A steel pinion slides onto the 22 mm keyed shaft of a servo motor and has to be held against the shaft's shoulder by one M6 cap screw in the shaft's end; we need the piece between that screw's head, 10 mm across, and the pinion. The pinion's end face has a 22 mm bore, a keyway reaching 13.8 mm from the axis and tooth roots at 35.2 mm diameter, and it stands 1 mm beyond the end of the shaft, while the floor of the housing lies 4.5 mm beyond that face, with a 26 mm recess in it for the screw's head. It turns in grease at up to 3000 rpm, the straight teeth give no thrust, and 400 are used a year.

The piece only has to bridge the bore and pass the screw's pull to the pinion; the key carries the torque. A flat disc does that, laser-cut from 3.04 mm mild steel and zinc plated.

Its diameter is 32 mm. That covers the keyway, which reaches 13.8 mm from the axis, so the key cannot creep out. It also stays below the tooth roots at 35.2 mm. Outside the bore's chamfer it bears on a ring 4.5 mm wide.

The thickness is set by the housing. Of the 4.5 mm in front of the pinion the disc takes 3.04, so about 1.5 mm stays free. The shaft ends 1 mm short of the pinion's face, so the disc clamps the pinion and does not bottom on the shaft as long as it stays flat. That limits the screw. Between the head's edge at 5 mm radius and the chamfer's at 11.5, steel of 235 MPa dishes for good at about 2π × (235 × 3.04² / 4) × (16 − 3.3) / (11.5 − 5) = 6.7 kN, and an M6 of class 8.8 at its usual 10 N m pulls 8 to 10 kN. Tighten it to 4 N m only, with thread locker: that gives 3 to 4 kN, which is plenty where the teeth give no thrust. The 6.6 mm hole is the normal clearance for M6.

The part in CadQuery (millimetres):

```python
"""Pinion washer."""

import cadquery as cq

PLATE = 3.04
CLEARANCE = {3: 3.4, 4: 4.5, 5: 5.5, 6: 6.6, 8: 9, 10: 11, 12: 13.5, 14: 15.5}
END_THREAD = 6
PINION_WASHER = 32

result = (
    cq.Workplane("XY")
    .circle(PINION_WASHER / 2)
    .circle(CLEARANCE[END_THREAD] / 2)
    .extrude(PLATE)
)
```
